Mount a Ø32 gearmotor on the body of a small robot gripper, in line with its pinion; the body's top face is the datum, positive towards the motor. The body has an Ø35 recess and four M3 threads, 7 mm deep, on a 41.5 mm circle from 45°, while the motor has an Ø15.96 pilot 2 mm high, four M3 threads 6 mm deep on a 26 mm circle from 0°, and a shaft 15 mm long that must enter an Ø20 coupling by 8 mm. The coupling's end lies at −3 mm, a sleeve with an Ø48 bore later slides down over motor and mount, torque peaks at 3.4 N m, and 500 are needed a year.

The shaft sets the thickness: 15 mm less 8 mm in the coupling and 3 mm down to it leaves 4 mm above the body. A turned disc of 6061-T6, anodised, does the job and keeps both pilots on one axis.

Outside it is Ø47.4, so the Ø48 sleeve passes. Below, a 1.5 mm pilot of Ø34.96 centres it in the body. An Ø16 hole takes the motor's pilot.

The motor's screws enter from below, where only 1.5 mm remains between plate and coupling. A 3 mm cap head would stand beside the turning coupling with only 0.25 mm to spare, so these four holes are countersunk. An M3 × 10 screw passes 5.5 mm of plate and engages 4.5 mm in the motor.

The body's screws stand outside the motor: their 5.5 mm heads clear its Ø32 case by 2 mm, so a long driver reaches them with the motor in place. At 3.4 N m each motor screw carries 3.4 / 0.013 / 4 = 65 N.

CAD program (FreeCAD, mm):

```python
"""Gripper motor plate. The body's top face, the brief's datum, lies at z = -233; +Z points to the motor."""

import math
import FreeCAD as App
import Part
from FreeCAD import Vector

CLEARANCE = {2.5: 2.9, 3: 3.4, 4: 4.5, 6: 6.6, 8: 9}
SUNK_HEAD = {3: 6.72, 4: 8.96}  # ISO 10642
PLAY = 0.04
PILOT = 1.5
BODY_BOSS = 48
BODY_TOP = -233
BODY_RECESS = 35
MOTOR_CIRCLE = 26
MOTOR_PILOT = 16
MOTOR_PLATE = 4
MOTOR_PLATE_CIRCLE = 41.5
MOTOR_Z = BODY_TOP + MOTOR_PLATE
CHAMFER = 0.3


def turned(profile):
    """A half section revolved about Z. A corner is (r, z)."""
    points = [Vector(r, 0, z) for r, z in profile]
    half = Part.Face(Part.makePolygon(points + points[:1]))
    return half.revolve(Vector(0, 0, 0), Vector(0, 0, 1), 360)


def polar(r, angle, z=0):
    return Vector(r * math.cos(math.radians(angle)), r * math.sin(math.radians(angle)), z)


def spaced(count, start=0.5):
    return [360 / count * (k + start) for k in range(count)]


def holes(places, d, depth, sink=0):
    """A set of like through holes, drilled upwards from their places. sink: the countersink's diameter."""
    mouth = [(sink / 2 + 0.1, -0.1), (d / 2, (sink - d) / 2)] if sink else [(d / 2, -0.1)]
    hole = turned([(0, -0.1), *mouth, (d / 2, depth + 0.1), (0, depth + 0.1)])
    return [hole.translated(place) for place in places]


def motor_plate_profile():
    bore, pilot, outside = MOTOR_PILOT / 2, (BODY_RECESS - PLAY) / 2, BODY_BOSS / 2 - 0.3
    bottom = BODY_TOP - PILOT
    return [
        (bore, bottom),
        (pilot - CHAMFER, bottom),
        (pilot, bottom + CHAMFER),
        (pilot, BODY_TOP),
        (outside, BODY_TOP),
        (outside, MOTOR_Z - CHAMFER),
        (outside - CHAMFER, MOTOR_Z),
        (bore + CHAMFER, MOTOR_Z),
        (bore, MOTOR_Z - CHAMFER),
    ]


def motor_plate_holes():
    motor = [polar(MOTOR_CIRCLE / 2, a, BODY_TOP - PILOT) for a in spaced(4, 0)]
    body = [polar(MOTOR_PLATE_CIRCLE / 2, a, BODY_TOP) for a in spaced(4)]
    return (holes(motor, CLEARANCE[3], MOTOR_PLATE + PILOT, sink=SUNK_HEAD[3])
            + holes(body, CLEARANCE[3], MOTOR_PLATE))


part = turned(motor_plate_profile())
for hole in motor_plate_holes():
    part = part.cut(hole)

result = part
Part.show(result)
```
